Dust and splashing water must stay out of a robot joint whose plastic cover comes off for service. This is the seal under that cover.

- The housing is a Ø116 barrel cut off at 23° to its cross-section. The flat land on the cut is 3 to 4 mm wide.
- The cover, held by four screws on fixed posts, stops 2 mm from that land, measured square to it. Allow for ±0.5 mm of scatter.
- A lip on the cover surrounds the seal, 0.3 to 0.5 mm outside the barrel's line.
- The cover is thin plastic and must not bow between its screws.
- IP54. The seal must survive repeated opening.
- Yearly need: 12,000.

A thin cover on four screws calls for a seal that yields easily, so I choose closed-cell foam. A solid rubber ring would push harder and lift the cover between screws. The ring is flat, so a steel-rule die cuts it from sheet.

A round barrel cut at 23° shows an ellipse. The outer edge is therefore 116 mm by 116 / cos 23° = 126 mm, and the inner edge 110 by 119.5 mm. That gives a strip 3 mm wide, a little more at the long ends, which fits on the land. The ring's edge stands square to the land, but the lip follows the barrel's line, which leans toward the high end by 2 × tan 23° = 0.85 mm over the 2 mm gap. Laid flush with the land, the ring would press about 0.5 mm into the lip at the low end. So it is laid 0.4 mm toward the high end, where it overhangs the land by as much; at the low end it then just touches the lip, and the foam gives way.

The sheet is 3 mm thick and is pressed to 2 mm, a third of its height. If the cover sits 0.5 mm too high, 0.5 mm of squeeze is still left.

The part in CadQuery (millimetres):

```python
"""Large cap gasket."""

from math import cos, radians
import cadquery as cq

RIM_SLANT = 23
GASKET_THICK = 3
GASKET_WIDTH = 3
R = 58


def gasket_radii(r):
    """Half axes of the gasket's outer and inner edge."""
    return [(r / cos(radians(RIM_SLANT)), r) for r in (r, r - GASKET_WIDTH)]


outer, inner = gasket_radii(R)
result = cq.Workplane("XY").ellipse(*outer).ellipse(*inner).extrude(GASKET_THICK)
```
